- A child turns this under a toy car to correct its straight running; it must then stay put.
- Datum: the dial's face, z 0, on the turning axis; z up into the car.
- Dial wall 1.5 thick with a 4.6 mm hole. The recess round it is 2 deep, 11.8 in radius, and cut off straight 4.2 ahead of the axis.
- The face has 25 V-notches, 6 degrees apart and centred toward the rear, at radius 7.4 to 9.4, 0.27 deep, with flanks 1.3 wide for each 1 of depth.
- Inside, a cam 1.5 thick lies on the wall. Its hole is 4.6 round with flats 3.6 apart, which run fore and aft when the trim is in the middle. A 1.7 x 4 screw with a 4.6 head holds it from above.
- The cam stops the turn at 48 degrees each way, and a spring twists it back with up to 8 N mm.
- Fingers or a coin; dirt from the road. 50,000 yearly.

The pointer itself can be the detent spring, so I need a plastic that flexes many times without tiring: acetal. The pointer is 2.9 wide and 1.3 thick, and carries a pip near its end that stands 0.28 above it and reaches 0.23 into the notches. Lifting the pip out bends about 5.5 mm of pointer and takes some 6 N. On these flanks that resists turning with over 4 N at 8.6 mm radius, or more than 35 N mm, against the spring's 8.

A 6.2 mm knob stands 2.7 below the face, just proud of the recess for fingers, with a 1.8 mm slot across it for a coin.

The stem is 4.4 mm and turns in the wall's hole. Above the wall it has flats 3.4 apart, which drive the cam. It ends level with the cam's top, so the screw's head holds the cam without clamping the wall, and the lever stays free to turn. The 1.3 mm pilot runs down into the knob.

The part in CadQuery (millimetres):

```python
"""Trim lever. From the face of the dial; the pip on top of its pointer springs up into the ticks, which lie 1.3 degrees of steering apart."""

from math import radians, tan
import cadquery as cq

WALL = 1.5
STOP_PILOT = 1.3
TICK_R = (7.4, 9.4)
TICK_DEPTH = 0.27
TRIM_STEM = 4.4
TRIM_FLATS = 3.4
CAM_T = 1.5

top = WALL + CAM_T + 0.05

# round head, narrowing downward
lever = (
    cq.Workplane("XZ")
    .polyline([(0, -0.05), (3.1, -0.05), (3.1 - 2.65 * tan(radians(3)), -2.7), (0, -2.7)])
    .close()
    .revolve(360, (0, 0, 0), (0, 1, 0))
)

# slot for a coin
lever = lever.cut(cq.Workplane("XY", origin=(0, 0, -2.7)).rect(8, 1.8).extrude(0.6, taper=3))

# pointer
inward = 1.3 * tan(radians(3))
pointer = (
    cq.Workplane("XY", origin=(0, -4.4, -0.05))
    .slot2D(8.8 + 2.9, 2.9, 90)
    .workplane(offset=-1.3)
    .slot2D(8.8 + 2.9 - 2 * inward, 2.9 - 2 * inward, 90)
    .loft(ruled=True)
)
lever = lever.union(pointer)

# stem, with two flats
stem = cq.Workplane("XY", origin=(0, 0, -0.1)).circle(TRIM_STEM / 2).extrude(top - 0.05 + 0.1)
flats = (
    cq.Workplane("XY", origin=(0, 0, WALL + 0.02))
    .rarray(TRIM_FLATS / 2 + 4, 1, 2, 1)
    .rect(4 - TRIM_FLATS / 2, 8)
    .extrude(top - WALL - 0.02)
)
lever = lever.union(stem.cut(flats))

# a ridge along the pointer with flanks that a detent can ride over
height = TICK_DEPTH - 0.04
span = (TICK_R[0] + 0.6, TICK_R[1] - 0.2)
pip = (
    cq.Workplane("XZ")
    .workplane(offset=span[0])
    .polyline([(-1.3 * (height + 0.1), -0.1), (1.3 * (height + 0.1), -0.1), (0, height)])
    .close()
    .extrude(span[1] - span[0])
)
lever = lever.union(pip)

# a screw's pilot with a lead-in, tapering about its size
z0, z1 = top - 0.05, -1.3
taper = (z0 - z1) / 2 * tan(radians(0.55))
pilot = (
    cq.Workplane("XZ")
    .polyline([
        (0, z0),
        (STOP_PILOT / 2 + 0.25, z0),
        (STOP_PILOT / 2 + taper, z0 - 0.3),
        (STOP_PILOT / 2 - taper, z1),
        (0, z1),
    ])
    .close()
    .revolve(360, (0, 0, 0), (0, 1, 0))
)
lever = lever.cut(pilot)

result = lever
```
